- Fixes a radar and a depth camera between the two sides of a drone's tilting head.
- Datum: middle of the tilt axis; x along it, y backward, z up, mm.
- Head sides: inner faces at x ±95, with M3 screws from outside at (y 9, z -48) and (y 9, z -72).
- Radar: 187 x 120 and 40 deep, 0.82 kg, back face at y -8, z -84 to 36. Four M4 threads at x ±75, z 16 and -64. Cooling fins at x ±62, z -53 to 17; two 12 mm plugs at x ±20, z -60.
- Camera: 90 x 25 and 25 deep, 0.08 kg, back face at y -8, centre z -101. Two M3 threads at x ±22.5.
- A shelf above has its underside at z 39.5.
- Load: about 10 g at landing; outdoors.
- 40 a year.

Both instruments are screwed from behind on the same plane, so one sheet can carry them. Folded ends then join it to the head's sides. I use 2 mm 5052-H32, laser-cut and bent to a 2 mm inner radius.

The two flanges are 190 mm apart over their outer faces, to fit between the sides. They run back 26 mm and are only 40 mm high, just enough for two screws each. Their 4.2 mm holes take clinch nuts, because the screws come from outside. At 10 g the 0.9 kg load is about 88 N, or 22 N on each of the four screws. It also acts about 36 mm ahead of them, at the instruments' mid-depth. That makes 3.2 N m, which the screws, 24 mm apart on each side, take as another 66 N each. Together it is about 70 N across each screw, still little for an M3.

A 132 x 80 mm window opens the radar's back. It clears both plugs and leaves 65 of the fins' 70 mm in free air. Around it the plate keeps about 7 mm of metal beside each radar hole.

A 70 mm wide tongue reaches down to z -113 for the camera's two screws.

CAD program (build123d, mm):

```python
"""Radar plate. Takes the radar and the camera from behind; its window leaves the radar's fins in the air."""

from build123d import *

CLEAR = {3: 3.4, 4: 4.5, 5: 5.5, 6: 6.6}  # clearance holes
CLINCH_HOLE = {3: 4.2, 4: 5.4}
PLATE_T = 2
RADAR = (187, 40, 120)
RADAR_BACK = -8
RADAR_Z = -24
RADAR_SCREWS = [(x, z) for x in (-75, 75) for z in (RADAR_Z - 40, RADAR_Z + 40)]
CAMERA_Z = -101
CAMERA_SCREWS = (-22.5, 22.5)
YOKE_X = 97.5
YOKE_T = 2.5
YOKE_FOOT = -80
YOKE_SCREWS = [(9, -48), (9, -72)]


def holes(points, diameter):
    with BuildSketch() as sketch:
        with Locations(*points):
            Circle(diameter / 2)
    return sketch.sketch


def bores(plane, points, diameter):
    return plane * holes(points, diameter)


def channel(width, height, thickness):
    """Section across x of a channel bent from sheet: its back lies on the sketch's y = 0, and the inner radius is one thickness."""
    with BuildSketch() as sketch:
        with Locations((0, height)):
            RectangleRounded(width, 2 * height, 2 * thickness)
            RectangleRounded(width - 2 * thickness, 2 * (height - thickness), thickness, mode=Mode.SUBTRACT)
        Rectangle(width, height, align=(Align.CENTER, Align.MIN), mode=Mode.INTERSECT)
    return sketch.sketch


inner, low, high = YOKE_X - YOKE_T, YOKE_FOOT, YOKE_SCREWS[0][1] + 8
with BuildPart() as part:
    extrude(Plane((0, RADAR_BACK, low), (1, 0, 0), (0, 0, 1)) * channel(2 * inner, 26, PLATE_T), amount=high - low)
    with BuildSketch(Plane.XZ.offset(-RADAR_BACK)):
        with Locations((0, RADAR_Z - 10)):
            RectangleRounded(2 * inner - 16, RADAR[2] - 2, 4)
        with Locations((0, CAMERA_Z + 6)):
            RectangleRounded(70, 36, 6)
    extrude(amount=-PLATE_T)
    with BuildSketch(Plane.XZ.offset(-RADAR_BACK)):
        with Locations((0, RADAR_Z - 4)):
            RectangleRounded(132, 80, 10)
        add(holes(RADAR_SCREWS, CLEAR[4]))
        add(holes([(x, CAMERA_Z) for x in CAMERA_SCREWS], CLEAR[3]))
    extrude(amount=-PLATE_T, mode=Mode.SUBTRACT)
    extrude(bores(Plane.YZ, YOKE_SCREWS, CLINCH_HOLE[3]), amount=inner, both=True, mode=Mode.SUBTRACT)

result = part.part
```
